At the tip of a robot's wrist, a motor and a reducer share one axis, and this piece joins both to the wrist housing. Measure from the reducer's flat rear face. The housing's nose is 6 mm behind it, with a 64 mm bore and M3 threads every 30° from 0° on a 73 mm circle (angles anticlockwise, seen from the reducer). The motor's face is 12 mm behind it.

The reducer is 80 mm across with a 38 mm spigot, 2 mm long; its twelve long screws pass through to the nose. The motor has a 30 mm spigot, 2.5 mm long, and two M4 screws from behind at 45° and 225° on a 46 mm circle. A cable post with an M3 stud stands on the motor side at 119°, 26.9 mm off the axis. The joint sees 34 N·m of torque and 50 N·m of tilt, and the rim is exposed to coolant. We need 400 a year.

Everything here is round and must be concentric, so I turn it from 6061 and drill it. The fits for the nose bore and both spigots are then on one part, and the motor shaft runs true in the reducer.

An 80 mm flange, 6 mm thick, fills the space between reducer and nose. It is only clamped: 34 N·m on twelve screws is 34 / 0.0365 / 12 = 78 N each, so aluminium is ample. Behind it a 6 mm long spigot fits the 64 mm bore with 0.03 mm of play.

The 30 mm bore takes the motor's spigot. It opens to 38 mm for the last 2.5 mm, half a millimetre deeper than the reducer's spigot, so the faces meet first. The two M4 threads and the M3 thread for the post run right through both, 12 mm in all, which avoids blind tapping. The rim is painted because it shows. Paint doesn't close the joints, though: between dry faces, coolant would creep in from the rim and the screw holes to the motor. So both faces of the flange are masked from the paint, and at assembly each gets a thin coat of anaerobic flange sealant, of a grade for aluminium, from 64 mm diameter out to the rim and all round the screw holes. The twelve screws are tightened before it sets, and the coat is renewed whenever the joint is opened.

The model, in FreeCAD:

```python
"""J6 adapter. z = 0 is the motor's face; the reducer's rear face lies at z = 12."""

import math
import FreeCAD as App
import Part
from FreeCAD import Vector

LEAD_IN = 0.5
SLIP = 0.03
CLEAR = {2.5: 2.9, 3: 3.4, 4: 4.5, 5: 5.5, 6: 6.6}
NOSE_BORE = 64
ADAPTER_T = 6
ADAPTER_SPIGOT = 6
SERVO_100_PILOT, SERVO_100_CIRCLE, SERVO_100_SCREW = 30, 46, 4
TWELVE = range(0, 360, 30)
GEAR_17_CASE_D, GEAR_17_CASE_CIRCLE = 80, 73
J6_SPIGOT = (38, 2)
WRIST_POST = (5, 40, 3)


def circle_of(d, angles):
    return [(d / 2 * math.cos(math.radians(a)), d / 2 * math.sin(math.radians(a))) for a in angles]


J6_POST = (-13, 23.5)


def revolved(profile):
    """The solid of a profile of (radius, z) about Z."""
    points = [Vector(r, 0, z) for r, z in profile]
    face = Part.Face(Part.makePolygon(points + points[:1]))
    return face.revolve(Vector(0, 0, 0), Vector(0, 0, 1), 360)


def holes(points, d, low, high):
    return [Part.makeCylinder(d / 2, high - low + 2, Vector(x, y, low - 1)) for x, y in points]


def bored(d, low, high, lead=LEAD_IN):
    return [(d / 2 + lead, low), (d / 2, low + lead), (d / 2, high - lead), (d / 2 + lead, high)]


def rim(d, low, high, lead=LEAD_IN):
    return [(d / 2 - lead, low), (d / 2, low + lead), (d / 2, high - lead), (d / 2 - lead, high)]


# Both faces of the flange stay free of paint, and get flange sealant at assembly.
ADAPTER_L, ADAPTER_R = ADAPTER_SPIGOT + ADAPTER_T, (NOSE_BORE - SLIP) / 2
outside = [(ADAPTER_R - LEAD_IN, 0), (ADAPTER_R, LEAD_IN), (ADAPTER_R, ADAPTER_SPIGOT),
           *rim(GEAR_17_CASE_D, ADAPTER_SPIGOT, ADAPTER_L)]
inside = [*bored(SERVO_100_PILOT, 0, 1)[:2], (SERVO_100_PILOT / 2, ADAPTER_L - 2.5),
          (J6_SPIGOT[0] / 2, ADAPTER_L - 2.5), *bored(J6_SPIGOT[0], 0, ADAPTER_L)[2:]]
solid = revolved(outside + inside[::-1])

case_screws = holes(circle_of(GEAR_17_CASE_CIRCLE, TWELVE), CLEAR[3], ADAPTER_SPIGOT, ADAPTER_L)
motor_screws = holes(circle_of(SERVO_100_CIRCLE, (45, 225)), SERVO_100_SCREW, 0, ADAPTER_L)
cable_post = holes([J6_POST], WRIST_POST[2], 0, ADAPTER_L)

result = solid.cut(case_screws + motor_screws + cable_post)
Part.show(result)
```
